This is the fixed core of a drone's outrunner motor. It holds the stator outside and the rotor's bearings inside, and stands on the arm. Heights are from the mounting face.

- Mount: four M4 screws on a 35 mm circle, reaching 6 mm in. Some mounts centre the part by a spigot 21.9 mm wide and 1 mm high, others by a rim of 42.1 mm bore, 1 mm high.
- Two ball bearings, 10 x 22 x 6 mm, at 3 to 9 mm and at 19 to 25 mm. Their inner rings are clamped together over a spacer.
- Stator: 27 mm bore, bonded on from 6.5 to 20 mm.
- The rotor's bell passes over it at 27 mm.
- 80 N of thrust along the axis, either way; 2.8 N m peak torque; spray and heat.
- 800 a year.

Everything here is round and must run true, so the carrier is turned from 6061, which also leads the stator's heat into the arm.

A land of 19 mm bore stands between the bearings from 9 to 19 mm. Each outer ring is pressed against it from its own end, so thrust either way meets a solid shoulder. The seats are bored to 21.99 mm for a press fit, which holds only while the carrier is cool. Across 22 mm, aluminium outgrows the bearings' steel by 0.00025 mm per °C, so the 0.01 mm of press is gone once the carrier is 40 °C warmer than at fitting, and the stator can heat it that far. With the press alone, the outer rings could then creep round and wear their seats, so they are also fixed with retaining compound. It goes thinly on the rings, not in the seats: pressing then wipes the excess back to the mouth instead of ahead into the inner seal, and there it is cleaned off before it reaches the outer seal or hinders the spigot. The lower seat runs out to the mounting face, where it also takes the spigot.

The neck is 26.96 mm wide for the stator and leaves 2.5 mm of wall round the bearings. The flange is 42 mm wide to fit the rim. Its 6.5 mm thickness sets the stator's height and takes the whole reach of the M4 screws. Eight 5 mm holes lie between the threads.

The model, in CadQuery:

```python
"""Motor carrier."""

import cadquery as cq

MOTOR_PCD = 35
CARRIER_D, CARRIER_FLANGE, CARRIER_HUB, CARRIER_H, LAND_D = 42, 6.5, 27, 25, 19
BEARING_D = 22
BEARING_W = 6
BEARING_Z = 3

BEARING_SEAT = BEARING_D - 0.01  # M7; retaining compound on the outer rings holds them when heat takes the press
LAND = (BEARING_Z + BEARING_W, CARRIER_H - BEARING_W)
CARRIER_SECTION = [(CARRIER_D / 2, 0), (CARRIER_D / 2, CARRIER_FLANGE), (CARRIER_HUB / 2 - 0.02, CARRIER_FLANGE), (CARRIER_HUB / 2 - 0.02, CARRIER_H - 0.5),
                   (CARRIER_HUB / 2 - 0.5, CARRIER_H), (BEARING_D / 2 + 0.4, CARRIER_H), (BEARING_SEAT / 2, CARRIER_H - 0.4), (BEARING_SEAT / 2, LAND[1]),
                   (LAND_D / 2, LAND[1]), (LAND_D / 2, LAND[0]), (BEARING_SEAT / 2, LAND[0]), (BEARING_SEAT / 2, 0.4), (BEARING_D / 2 + 0.4, 0)]

carrier = cq.Workplane("XZ").polyline(CARRIER_SECTION).close().revolve(360, (0, 0), (0, 1))

motor_screws = cq.Workplane("XY").polarArray(MOTOR_PCD / 2, 45, 360, 4).circle(4 / 2).extrude(CARRIER_FLANGE)
drilled = (
    cq.Workplane("XY")
    .polarArray(MOTOR_PCD / 2, 45 + 30, 360, 4)
    .circle(5 / 2)
    .extrude(CARRIER_FLANGE)
    .polarArray(MOTOR_PCD / 2, 45 + 60, 360, 4)
    .circle(5 / 2)
    .extrude(CARRIER_FLANGE)
)

result = carrier.cut(motor_screws).cut(drilled)
```
